- Upper half of the left side of a toy space station's ring hull. It is in full view and should look like panelled spacecraft plating.
- Datum: the ring's axis, parting plane z = 0, x forward, left is -y. Angles count from +x.
- Lower shell: outer radius 52.5 mm, inner 36 mm. Its flank is hollowed to radius 50.3 mm from -83 to -132 degrees, with ends of 7 mm radius, and the hollow must run on upwards. So must two windows in its inner face, 9 mm wide at -83 and -109 degrees, and a latch block that stands out from its flank between x = 9 and 28 mm.
- Its pegs, 2.4 mm in diameter and 3 mm long, point up at radius 44 mm, at -100 and -126 degrees. Its catch is on the inner face at -96 degrees, 7 mm below the plane.
- End neighbours: flat faces at y = -15.5 mm (rear) and y = -40.5 mm (front). From each a tongue, flush with the plane, reaches about 6.5 mm into the lower shell, at x = -36.8 and 18.5 mm. Both must be shut in. The front face runs only from x = 12.8 to 26.5 mm. Further in, that neighbour ends at x = 12.8 mm; further out, its seam slants to x = 38 mm, y = -58 mm.
- Handling: lifted by the hull, 1 N. 100,000 a year.

Seen from outside, this shell is mostly styling. Its one structural duty is to trap two tongues. Its end walls, 1.4 mm thick, come down right across them, so the neighbours can't lift out while the shell is shut.

ABS suits a visible snap-on piece, and moulding gives all the plating detail at no extra cost a piece. Panel lines are sunk 0.4 mm and stop 0.8 mm above the parting plane, which leaves that edge clean. The hollow in the flank carries on up through the shell, with a 1.2 mm wall behind it, and 0.8 mm where its front end meets the latch block. A raised pad stands on the crown.

The lamp recess, from -65 to -72 degrees, cuts 1.1 mm into a wall of 1.4 mm. Along its inner corner that alone would leave only 0.3 mm, which may not fill and could crack under a thumb. So the inside is filled in behind the recess, which leaves at least 1.2 mm all round it.

The pegs enter bosses that are cored deep, which keeps the plastic thin under the visible face. One hook hangs in line with the inner wall, where it shows least. At 1.1 mm thick and 7 mm long, it strains by about 1.5 % as it snaps in.

The model, in CadQuery:

```python
"""Left arc top."""

import math
import cadquery as cq

WALL, THIN_WALL, RIB_T = 1.4, 1.2, 1
DRAFT = 1
CORE_DRAFT = 0.6  # bosses, ribs and slots
SEAM = 0.1  # gap between neighbouring shells
PLAY = 0.2
SLIP = 0.1
TIGHT = 0.05
CRUSH_W = 0.4
CRUSH_RAMP = 0.5
PILOT = 0.7
FINE_LEAD_IN = 0.2
PEG_D, PEG_L, BOSS_D, SOCKET_FLOOR = 2.4, 3, 4.4, 2  # pegs that close the shells
HOOK_W, HOOK_T, HOOK_CATCH, HOOK_LEAD, HOOK_BARB = 3.6, 1.1, 7, 1.6, 0.5  # hooks that keep the shells shut
BARB_LAND = 0.3
LINE_W, LINE_DEEP, LINE_FROM, DETAIL_R = 1, 0.4, 0.8, 0.8  # panel lines stop short of the equator
RING_R, RING_INNER_R = 52.5, 36
RING_H = 10.5
RING_FLANK = 0.6
RING_LEAN, INNER_ROUND = 1.5, 4.5
FRONT_REAR_X, FRONT_HALF = 12.8, 40.5
SEAM_BEND_X, SEAM_END = 26.5, (38, 58)
SCOOP_FROM, SCOOP_TO, SCOOP_R, SCOOP_END_R = -83, -132, 50.3, 7
PAD_FROM, PAD_TO, PAD_R, PAD_Z = -76, -98, (39.5, 46), (8.9, 12.4)
PAD_CORNER, PAD_EDGE, PAD_LEAN = 2, 1, 8
HATCH_FROM, HATCH_TO, HATCH_R = -106, -117, (47.4, 50.4)
ARC_SEAMS, ARC_SEAM_R, ARC_LINE_R, ARC_LINE_GAP = (-90, -128), 46.5, 48.4, 1.6
LAMP_FROM, LAMP_TO, LAMP_R, LAMP_Z = -65, -72, 48.9, 6.6
LAMP_BACKING = (-63.5, -73.5)  # keeps the wall whole behind that recess
LATCH = [(9, -49), (12.5, -53.4), (18.5, -53.4), (28, -47), (24, -43), (12, -43)]
LATCH_H = 4.2  # above the equator
LATCH_WINDOW_AT, LATCH_WINDOW, LATCH_ANGLE = (24, -49.7), (7, 10, 2.6), 34
MARK_ANGLE, MARK, MARK_Z = -59.5, (3.4, 1.8), 3
MARK_BACKING = tuple(size + 2 * RIB_T for size in MARK)  # keeps the wall whole behind that notch
INNER_WINDOWS, INNER_WINDOW = (-83, -109), (9, 3)
ARC_HOOK_ANGLE = sum(INNER_WINDOWS) / 2
ARC_PEGS = [(44, -100), (44, -126)]  # radius and angle
UPPER_NEAR_Y = -15.5


def polar(radius, angle, about=(0, 0)):
    return (about[0] + radius * math.cos(math.radians(angle)), about[1] + radius * math.sin(math.radians(angle)))


def spread(z0, z1, angle):
    """How far a wall with this draft moves between two heights."""
    return abs(z1 - z0) * math.tan(math.radians(angle))


def patch(at, size, angle=0):
    """The corners of a rectangle about a point."""
    w, h = size[0] / 2, size[1] / 2
    return [polar(y, angle + 90, polar(x, angle, at)) for x, y in ((-w, -h), (w, -h), (w, h), (-w, h))]


def inset(points, by):
    """A counterclockwise polygon, moved inward with sharp corners."""
    moved = []
    for i, (x, y) in enumerate(points):
        before, after = points[i - 1], points[(i + 1) % len(points)]
        a = math.atan2(y - before[1], x - before[0]) + math.pi / 2
        b = math.atan2(after[1] - y, after[0] - x) + math.pi / 2
        scale = by / (1 + math.cos(a - b))
        moved.append((x + scale * (math.cos(a) + math.cos(b)), y + scale * (math.sin(a) + math.sin(b))))
    return moved


def drafted(points, z0, z1, angle=DRAFT):
    """The polygon at z0, drawn to z1 and narrowing by the draft angle."""
    near = [(x, y, z0) for x, y in points]
    far = [(x, y, z1) for x, y in inset(points, spread(z0, z1, angle))]
    sides = [[near[i - 1], near[i], far[i], far[i - 1]] for i in range(len(points))]
    faces = [
        cq.Face.makeFromWires(cq.Wire.makePolygon([cq.Vector(*p) for p in loop], close=True))
        for loop in (near, far, *sides)
    ]
    return cq.Workplane(obj=cq.Solid.makeSolid(cq.Shell.makeShell(faces)))


def straight(points, z0, z1):
    return cq.Workplane("XY", origin=(0, 0, z0)).polyline(points).close().extrude(z1 - z0)


def turned(profile, at=(0, 0), start=0, sweep=360):
    """A body of revolution about an upright axis, from (radius, z) corners."""
    x, y = polar(1, start)
    plane = cq.Plane(origin=(*at, 0), xDir=(x, y, 0), normal=(y, -x, 0))
    return cq.Workplane(plane).polyline(profile).close().revolve(sweep, (0, 0, 0), (0, 1, 0))


def sector(radii, start, end, z0, z1, angle, by=0):
    """A drafted piece of an annulus round the origin, with sharp corners; by: so far inside its outline."""
    inner, outer = radii[0] + by, radii[1] - by
    lean = spread(z0, z1, angle)
    first, last = sorted((start, end))
    wedge = [polar(radii[0] - 5, first), polar(radii[1] + 5, first), polar(radii[1] + 5, last), polar(radii[0] - 5, last)]
    band = turned([(inner, z0), (outer, z0), (outer - lean, z1), (inner + lean, z1)])
    return band.intersect(drafted(inset(wedge, by), z0, z1, angle))


def rounded_outline(radii, start, end, radius, z, by):
    """A piece of an annulus with round corners, moved inward."""
    inner, outer = radii
    a, b = sorted((start, end))
    r = radius - by
    near = math.degrees(math.asin(radius / (inner + radius)))
    far = math.degrees(math.asin(radius / (outer - radius)))
    c1, c2 = polar(outer - radius, a + far), polar(outer - radius, b - far)
    c3, c4 = polar(inner + radius, b - near), polar(inner + radius, a + near)
    return (
        cq.Workplane("XY", origin=(0, 0, z))
        .moveTo(*polar(r, a + 270, c4))
        .lineTo(*polar(r, a - 90, c1))
        .threePointArc(polar(r, a + far / 2 - 45, c1), polar(r, a + far, c1))
        .threePointArc(polar(outer - by, (a + b) / 2), polar(r, b - far, c2))
        .threePointArc(polar(r, b - far / 2 + 45, c2), polar(r, b + 90, c2))
        .lineTo(*polar(r, b + 90, c3))
        .threePointArc(polar(r, b - near / 2 + 135, c3), polar(r, b - near + 180, c3))
        .threePointArc(polar(inner + by, (a + b) / 2), polar(r, a + near + 180, c4))
        .threePointArc(polar(r, a + near / 2 + 225, c4), polar(r, a + 270, c4))
        .close()
        .val()
    )


def rounded_sector(radii, start, end, radius, z0, z1, angle=DRAFT):
    """A drafted piece of an annulus round the origin, with round corners."""
    near = rounded_outline(radii, start, end, radius, z0, 0)
    far = rounded_outline(radii, start, end, radius, z1, spread(z0, z1, angle))
    return cq.Workplane(obj=cq.Solid.makeLoft([near, far], True))


def peg_socket(at, diameter, z1):
    """The hole for a peg, from its mouth at the equator: the peg slips in, and three ribs grip its end. The boss is cored on to z1."""
    r = (diameter + SLIP) / 2
    hole = turned([(0, 0), (r + FINE_LEAD_IN, 0), (r, FINE_LEAD_IN), (r, PEG_L), (0, PEG_L)], at)
    land, back = (diameter - TIGHT) / 2, diameter / 2 + SLIP
    ribs = turned([(back, PILOT), (land, PILOT + CRUSH_RAMP), (land, PEG_L), (back, PEG_L)], at)
    for angle in (90, 210, 330):
        bar = straight(patch(polar(land, angle, at), (RIB_T, CRUSH_W), angle), PILOT, PEG_L)
        hole = hole.cut(ribs.intersect(bar))
    core = (diameter - SLIP) / 2
    return hole.union(turned([(0, PEG_L), (core, PEG_L), (core - spread(PEG_L, z1, CORE_DRAFT), z1), (0, z1)], at))


def hook():
    """It hangs in line with the wall. Its barb points out, clear of all above it, so that the mould draws straight."""
    lean, tip = HOOK_CATCH * math.tan(math.radians(CORE_DRAFT)), HOOK_CATCH + HOOK_LEAD
    barb = lean + HOOK_BARB
    return (
        cq.Workplane("XZ")
        .polyline([(-HOOK_T, 0), (0, 0), (lean, -HOOK_CATCH), (barb, -HOOK_CATCH), (barb, -HOOK_CATCH - BARB_LAND), (0, -tip), (SEAM - HOOK_T, -tip)])
        .close()
        .extrude(HOOK_W, both=True)
        .intersect(drafted(patch((0, 0), (4 * HOOK_T, HOOK_W)), 0, -tip, CORE_DRAFT))
    )


def ring_body(under=0.0):
    """Half of the ring's round section, all round; under: so far beneath its surface."""
    top = RING_H - under
    lean = top * math.tan(math.radians(RING_LEAN))
    outer, inner = (RING_R - under - lean, top), (RING_INNER_R + under + lean, top)
    points = [(RING_R - under, 0), outer, inner, (RING_INNER_R + under, 0)]
    profile = (
        cq.Sketch()
        .polygon([*points, points[0]])
        .vertices(cq.NearestToPointSelector((*outer, 0)))
        .fillet(RING_H - RING_FLANK - under)
        .reset()
        .vertices(cq.NearestToPointSelector((*inner, 0)))
        .fillet(INNER_ROUND - under)
        .reset()
    )
    return cq.Workplane("XZ").placeSketch(profile).revolve(360, (0, 0, 0), (0, 1, 0))


def scoop(grow=0.0):
    """The long hollow in an arc's flank, which widens upward."""
    middle, r = SCOOP_R + SCOOP_END_R, SCOOP_END_R + grow
    top = r + spread(0, RING_H, DRAFT)
    end = [(0, 0), (r, 0), (top, RING_H), (0, RING_H)]
    return (
        turned([(middle - r, 0), (middle + r, 0), (middle + top, RING_H), (middle - top, RING_H)], start=SCOOP_TO, sweep=SCOOP_FROM - SCOOP_TO)
        .union(turned(end, polar(middle, SCOOP_TO), SCOOP_TO - 180, 180))
        .union(turned(end, polar(middle, SCOOP_FROM), SCOOP_FROM, 180))
    )


end_y = UPPER_NEAR_Y - SEAM
arc_plan = [(SEAM_END[0] - SEAM, -SEAM_END[1]), (SEAM_BEND_X - SEAM, -FRONT_HALF - SEAM), (FRONT_REAR_X - SEAM, -FRONT_HALF - SEAM),
            (FRONT_REAR_X - SEAM, end_y), (-RING_R - 5, end_y), (-RING_R - 5, -SEAM_END[1])]
pegs = [polar(*place) for place in ARC_PEGS]
mark_at = polar(RING_R, MARK_ANGLE)

# the arc shell before it is hollowed
line_top = RING_H + 1
line_floor = ring_body(LINE_DEEP)  # panel lines are sunk down to this
skin = ring_body().intersect(drafted(arc_plan, 0, RING_H + 1))
for angle in ARC_SEAMS:
    line = drafted(patch(polar(RING_R, angle), (2 * (RING_R - ARC_SEAM_R), LINE_W), angle), LINE_FROM, line_top, -CORE_DRAFT)
    skin = skin.cut(line.cut(line_floor))
skin = skin.union(drafted(LATCH, 0, LATCH_H, 2 * DRAFT))
skin = skin.cut(drafted(patch(mark_at, MARK, MARK_ANGLE), RING_H, MARK_Z))
skin = skin.cut(scoop())
hatch = rounded_sector(HATCH_R, HATCH_FROM, HATCH_TO, DETAIL_R, LINE_FROM, line_top, -CORE_DRAFT)
skin = skin.cut(hatch.cut(line_floor))
arc_line = sector((ARC_LINE_R, ARC_LINE_R + LINE_W), ARC_SEAMS[0] - ARC_LINE_GAP, HATCH_FROM + ARC_LINE_GAP, LINE_FROM, line_top, -CORE_DRAFT)
skin = skin.cut(arc_line.cut(line_floor))
skin = skin.cut(rounded_sector((LAMP_R, RING_R + 1), LAMP_FROM, LAMP_TO, DETAIL_R, RING_H, LAMP_Z))
pad = rounded_sector(PAD_R, PAD_FROM, PAD_TO, PAD_CORNER, *PAD_Z, PAD_LEAN).faces(">Z").edges().fillet(PAD_EDGE)
skin = skin.union(pad)

# the room inside it
room = (
    ring_body(WALL)
    .intersect(drafted(inset(arc_plan, WALL), 0, RING_H))
    .cut(scoop(THIN_WALL))
    .cut(drafted(patch(mark_at, MARK_BACKING, MARK_ANGLE), RING_H, 0))
    .union(straight(inset(LATCH, WALL), 0, LATCH_H - WALL))
    .union(sector(PAD_R, PAD_FROM, PAD_TO, PAD_Z[0] - WALL, PAD_Z[1] - WALL, PAD_LEAN, WALL + PLAY))
    .cut(rounded_sector((LAMP_R - THIN_WALL, RING_R + 1), *LAMP_BACKING, DETAIL_R + THIN_WALL, RING_H, LAMP_Z - THIN_WALL))
)
for at in pegs:
    root_r = BOSS_D / 2 + spread(0, RING_H, CORE_DRAFT)
    room = room.cut(turned([(0, 0), (BOSS_D / 2, 0), (root_r, RING_H), (0, RING_H)], at))

shell = skin.cut(room)
for at in pegs:
    shell = shell.cut(peg_socket(at, PEG_D, RING_H - SOCKET_FLOOR))
shell = shell.union(
    hook()
    .rotate((0, 0, 0), (0, 0, 1), ARC_HOOK_ANGLE + 180)
    .translate((*polar(RING_INNER_R, ARC_HOOK_ANGLE), 0))
)
for angle in INNER_WINDOWS:
    shell = shell.cut(straight(patch(polar(RING_INNER_R + WALL / 2, angle), (3 * WALL, INNER_WINDOW[0]), angle), 0, INNER_WINDOW[1]))
shell = shell.cut(straight(patch(LATCH_WINDOW_AT, LATCH_WINDOW[:2], LATCH_ANGLE), 0, LATCH_WINDOW[2]))

result = shell
```
